- Cools a small brake motor from the rear end of its shaft, at 1,390 rpm in either direction.
- Datum: rear face of the brake hub, against which the fan sits; distances rearward.
- Shaft 11.96 mm, with a 4 x 4 mm key standing in it up to 14. A circlip holds the fan from 18.2.
- Brake studs and nuts stand still on a 79 mm circle and reach back to 8.
- The cowl leaves 110 mm across its flats; its rear wall, with the grille, starts at 24.7.
- Air comes in through the grille and leaves forward, round the outside of the brake.
- Warm air with oil mist and brake dust.
- Must come off by hand for brake service.
- 12,000 a year.

Both directions of rotation must cool alike, so the eight blades are straight and radial. They are 2 mm thick and 10 mm high on a disc 100 mm across, which leaves about 5 mm to the cowl's flats.

The disc starts 10 mm behind the brake hub, 2 mm clear of the studs. The blades end at 22 mm, before the grille. The hub is 18 mm long, so the circlip holds it with 0.2 mm of play.

At this volume it is one moulding in PA6-GF30, which stands oil and warmth. The mould parts at the disc. Hub, blades and rim are drafted away from it, and so is the bore, which is tightest in the middle at 12 mm. On an 11.96 mm shaft the fan slides off once the circlip is out. The keyway is moulded in and takes only the fan's own drag and inertia.

The part in build123d (millimetres):

```python
"""Fan."""

from collections import namedtuple
from math import radians, tan
from build123d import *

DRAFT = 1.5
Key = namedtuple("Key", "b length shaft hub")  # DIN 6885 A: width, length, depth in shaft and in hub
HUB_KEY = Key(4, 25, 2.5, 1.8)
TAIL_D = 12
FAN_D = 100
FAN_HUB_D = 19.5
FAN_HUB_L = 18
FAN_WEB = 10
FAN_T = 2
BLADES = 8
BLADE_H = 10


def turned(*outline):
    """A solid of revolution about z from corners (r, z), or (r, z, radius) where they are rounded."""
    with BuildPart() as solid:
        with BuildSketch(Plane.XZ):
            add(rounded(outline))
        revolve(axis=Axis.Z)
    return solid.part


def rounded(outline):
    with BuildSketch() as face:
        with BuildLine():
            Polyline(*[p[:2] for p in outline], close=True)
        make_face()
        for x, y, radius in (p for p in outline if len(p) == 3):
            fillet(face.vertices().sort_by_distance((x, y))[0], radius)
    return face.sketch


def peg(d, root, tip, draft=DRAFT):
    """A drafted boss or core pin, d across at its tip."""
    return turned((0, root), (d / 2 + abs(tip - root) * tan(radians(draft)), root), (d / 2, tip), (0, tip))


def keyed_bore(key, d, length, taper=0):
    with BuildPart() as cut:
        with BuildSketch():
            Circle(d / 2)
            Rectangle(d / 2 + key.hub, key.b, align=(Align.MIN, Align.CENTER))
        extrude(amount=length)
        if taper:
            draft(cut.faces().filter_by(Axis.Z, reverse=True), Plane.XY, taper)
    return cut.part


with BuildPart() as fan:
    add([peg(FAN_HUB_D, FAN_WEB, 0, 1), peg(FAN_HUB_D, FAN_WEB, FAN_HUB_L, 1), peg(FAN_D, FAN_WEB, FAN_WEB + FAN_T)])
    with BuildSketch(Plane.XY.offset(FAN_WEB + FAN_T)):
        with PolarLocations(FAN_D / 2 - 0.5, BLADES):  # straight blades blow alike both ways round
            Rectangle(FAN_D / 3, FAN_T, align=(Align.MAX, Align.CENTER))
    extrude(amount=BLADE_H, taper=1)
    with Locations((0, 0, FAN_WEB)):
        add([keyed_bore(HUB_KEY, TAIL_D, way * FAN_WEB, -0.6 * way) for way in (-1, 1)], mode=Mode.SUBTRACT)

result = fan.part
```
